Four of these members in each machine, 800 a year, tie the front posts of a cabinet frame to the rear ones, two at the bottom and two near the top. The posts are 40 mm wide, have a slot for M8 nuts down the middle of each face, and stand 1240 mm apart. Measured from the member's middle, a side panel is screwed to its outer face and a floor or roof panel to its lower or upper face, all at 180 and 540 mm each way, while a 40 mm rail for the electrical plate butts on its inner face 280 mm toward the front; each member bears about 160 N, from half the floor or roof, half a side panel and a quarter of the electrical gear.

A plain length of 40 x 40 T-slot profile does this job with two saw cuts. It is 1240 mm long, the gap between the posts, and as wide as they are, so its side faces lie flush with theirs.

Each face has a slot 8.2 mm wide at the mouth. Panels, the plate's rail and the corner brackets all fasten there with slot nuts, so nothing is drilled, and the plate's rail can be shifted before it is tightened. The ends stay untapped, because the brackets hold them. All four faces are alike, so one piece serves at top and bottom, left and right.

The section is stiff enough. With a second moment of about 120 000 mm⁴, 160 N at mid-span bends it 160 x 1240³ / (48 x 69 000 x 120 000) = 0.8 mm, and the real load is spread out.

The model, in CadQuery:

```python
"""Cross rail."""

import cadquery as cq

GRID = 40
SLOT = dict(mouth=8.2, lip=4.5, wide=20, wall=7.75, floor=12.25, core=6.8, corner=2)
CORNER_VOID, CORNER_VOID_IN = 4.5, 4.75
FRAME_D = 1320
FACE_Y = FRAME_D / 2
INNER_Y = FACE_Y - GRID
length = 2 * INNER_Y

s = SLOT
half = [
    (0, s["mouth"] / 2),
    (-s["lip"], s["mouth"] / 2),
    (-s["lip"], s["wide"] / 2),
    (-s["wall"], s["wide"] / 2),
    (-s["floor"], s["wide"] / 2 - s["floor"] + s["wall"]),
]

slot = (
    cq.Workplane("XY")
    .center(GRID / 2, 0)
    .polyline(half + [(u, -v) for u, v in reversed(half)])
    .close()
    .extrude(length / 2, both=True)
)
core = cq.Workplane("XY").circle(s["core"] / 2).extrude(length / 2, both=True)
void_pitch = GRID - 2 * CORNER_VOID_IN
corner_voids = (
    cq.Workplane("XY")
    .rarray(void_pitch, void_pitch, 2, 2)
    .rect(CORNER_VOID, CORNER_VOID)
    .extrude(length / 2, both=True)
    .edges("|Z")
    .fillet(1)
)

part = cq.Workplane("XY").box(GRID, GRID, length).edges("|Z").fillet(s["corner"])
for angle in (0, 90, 180, 270):
    part = part.cut(slot.rotate((0, 0, 0), (0, 0, 1), angle))

result = part.cut(core).cut(corner_voids)
```
